Gas fed to an ion source's anode should leave by the throat, not sideways. This part closes the space round the anode, between a floor and a front plate.

Datum: the floor's shoulder, upward positive.
- Floor: a round spigot 57.9 mm in diameter, 1.5 mm high.
- Front plate: its shoulder at +22.5 mm, with a spigot 57.9 mm in diameter hanging 0.7 mm below.
- Two M4 screws outside, 32.5 mm from the axis, pull floor and plate together with up to 2,000 N each.
- Anode inside: 55 mm across, 300 V. Keep at least 1.3 mm from it.
- About 700 °C, in vacuum. It must pass heat on by radiation and carry no magnetic flux.
- No seal rings; the close fit is enough.
- 150 a year.

A plain sleeve meets all of this. It is turned and parted from 304 stainless tube, which is nonmagnetic and stands 700 °C.

The bore is 58 mm, 0.1 mm over the spigots. That centres floor and plate on each other, holds gas losses down, and leaves 1.5 mm to the live anode. The length is 22.5 mm with both ends parallel, so the screws close the joint all round.

The outside is 60 mm. The screws' inner sides are 30.5 mm from the axis, so the 1 mm wall clears them by 0.5 mm. Each bore edge has a 0.3 mm chamfer to slip over the spigots; it is small because the plate's spigot is only 0.7 mm high. What remains of each end face is 130 mm², so 4,000 N presses it with about 31 MPa.

The surface is tumbled matt in alumina grit, because bright metal would hold the heat in.

CAD program (OpenSCAD, mm):

```openscad
// Enclosure wall.

$fn = 180;

EDGE = 0.3;
BRACKET_H = 18;
BODY_H = 76.2;
FRONT_T = 4;
POLE_T = 4.7;
GAP = 2;
POLE_GAP = 1.3;
ANODE_H = 12;
REFLECTOR_T = 2;
COVER_T = 1;
WALL_D = 60;
WALL_BORE = 58;
FLOOR_T = 5;
EAR_T = 3.5;
Z_BACK = BRACKET_H;
Z_TOP = Z_BACK + BODY_H;
Z_ANODE = Z_TOP - POLE_T - POLE_GAP - ANODE_H;
Z_REFLECTOR = Z_ANODE - GAP - REFLECTOR_T;
Z_COVER = Z_REFLECTOR - GAP - COVER_T;
Z_FLOOR = Z_COVER - FLOOR_T;
WALL_H = Z_TOP - FRONT_T - Z_FLOOR - EAR_T;

// Ring with both ends of the bore chamfered.
module wall() {
    rotate_extrude()
        polygon([
            [WALL_BORE / 2 + EDGE, 0],
            [WALL_D / 2, 0],
            [WALL_D / 2, WALL_H],
            [WALL_BORE / 2 + EDGE, WALL_H],
            [WALL_BORE / 2, WALL_H - EDGE],
            [WALL_BORE / 2, EDGE]
        ]);
}

wall();
```
